- Places a gearmotor beside a rover's wheel shaft and holds the shaft's inner bush; the gears depend on the distance between the two axes.
- Datum: gearhead face, on the wheel axis; x outward, y rearward, z up, mm.
- Motor: 13 across, axis at y 10.5, pilot 6, two M1.6 threads 4.75 above and below its axis; 0.25 N m.
- Bush: 5.5 outside, x -4 to 0; 2,600 N across in a fall.
- Housing: walls 26 apart, floor at y 7 with M2 threads at x -2.5, z ±10.7; end stops at x 2.5, from z ±8.8 out to the walls, which they meet in corners of radius 2.2. A sheet cover lies at y -5 under the same screws.
- On the wheel axis, an 8 mm nut turns from x 0.7, and 12.5 mm springs from 2.7.
- Below the floor, a round cradle of 13.7 follows the motor.
- Four are needed yearly.

The 10.5 mm between motor and shaft sets the tooth mesh, so both seats are milled in one holding. Fitting the motor to the housing instead would add the housing's errors to that distance.

The plate has two layers. Behind the datum, a 5 mm body stands on the floor and fills the bay: 25.94 mm in 26, so the walls centre it. It holds the bush and is hollowed round the motor. In front, a 2.5 mm flange reaches down into the cradle, takes the pilot and the two face screws, and bears on the end stops, so screw friction doesn't have to place it.

A 12.6 mm notch in the flange lets the nut turn. Between bush and motor only 1.15 mm of metal is left, and the bush carries 2,600 N, so I choose 7075 over a softer alloy. Two M2 screws clamp cover, plate and floor together. A fall can pull 1,300 N on each, so they must be class 12.9.

The part in CadQuery (millimetres):

```python
"""Motor plate. Takes the gearhead by its pilot and two face screws, and the wheel shaft's inner bush. z = 0 is the gearhead's face. Here z looks outward, x rearward and y up: the brief's x, y and z are z, x and y in this program."""

import cadquery as cq

SIDES = (-1, 1)
M16_CLEAR = 1.8
M2_CLEAR = 2.2
LEAD_IN = 0.3
MODULE = 0.5
PINION_TEETH = 14
GEAR_TEETH = 28
MOTOR_Y = MODULE * (PINION_TEETH + GEAR_TEETH) / 2
MOTOR_D = 13
MOTOR_PILOT_D = 6
FACE_SCREW_R = 4.75
MOUNT_T, MOUNT_FLANGE_T, MOUNT_PLAY, MOUNT_Z, MOUNT_NOTCH, MOUNT_ROOM = 5, 2.5, 0.03, 10.5, 12.6, 0.1  # the motor plate
PILOT_BUSH_D = 5.5
BAY_Z = 13
BAY_FLOOR = 7
MILL_CORNER = 2.2
POST_Y = -5
SCREW_Z = 10.7


def mount_body():
    """The motor plate's body fits between the walls of the bay, on its floor."""
    screws = (
        cq.Workplane("YZ", origin=(POST_Y, 0, 0))
        .pushPoints([(t * SCREW_Z, -MOUNT_T / 2) for t in SIDES])
        .circle(M2_CLEAR / 2)
        .extrude(BAY_FLOOR - POST_Y)
    )
    return (
        cq.Workplane("XY")
        .moveTo((POST_Y + BAY_FLOOR) / 2, 0)
        .rect(BAY_FLOOR - POST_Y, 2 * (BAY_Z - MOUNT_PLAY))
        .extrude(-MOUNT_T)
        .moveTo(MOTOR_Y, 0)
        .circle(MOTOR_D / 2 + MOUNT_ROOM)
        .cutThruAll()
        .pushPoints([(0, 0)])
        .hole(PILOT_BUSH_D)
        .faces(">Z")
        .edges(cq.selectors.RadiusNthSelector(0))
        .chamfer(LEAD_IN)
        .cut(screws)
    )


def mount_flange():
    """The motor plate's flange reaches back into the cradle, and is notched for the clutch nut."""
    tongue, shoulder = MOTOR_D / 2 - MOUNT_ROOM, BAY_FLOOR - MILL_CORNER
    notch = (
        cq.Workplane("XY")
        .center(POST_Y, 0)
        .slot2D(-2 * POST_Y + MOUNT_NOTCH, MOUNT_NOTCH)
        .extrude(MOUNT_FLANGE_T)
    )
    return (
        cq.Workplane("XY")
        .moveTo(POST_Y, -MOUNT_Z)
        .lineTo(shoulder, -MOUNT_Z)
        .lineTo(shoulder, -tongue - MILL_CORNER)
        .tangentArcPoint((shoulder + MILL_CORNER, -tongue), relative=False)
        .lineTo(MOTOR_Y, -tongue)
        .threePointArc((MOTOR_Y + tongue, 0), (MOTOR_Y, tongue))
        .lineTo(shoulder + MILL_CORNER, tongue)
        .tangentArcPoint((shoulder, tongue + MILL_CORNER), relative=False)
        .lineTo(shoulder, MOUNT_Z)
        .lineTo(POST_Y, MOUNT_Z)
        .close()
        .extrude(MOUNT_FLANGE_T)
        .cut(notch)
        .pushPoints([(MOTOR_Y, 0)])
        .circle(MOTOR_PILOT_D / 2)
        .cutThruAll()
        .pushPoints(FACE_HOLES)
        .circle(M16_CLEAR / 2)
        .cutThruAll()
    )


FACE_HOLES = [(MOTOR_Y, t * FACE_SCREW_R) for t in SIDES]

result = mount_body().union(mount_flange())
```
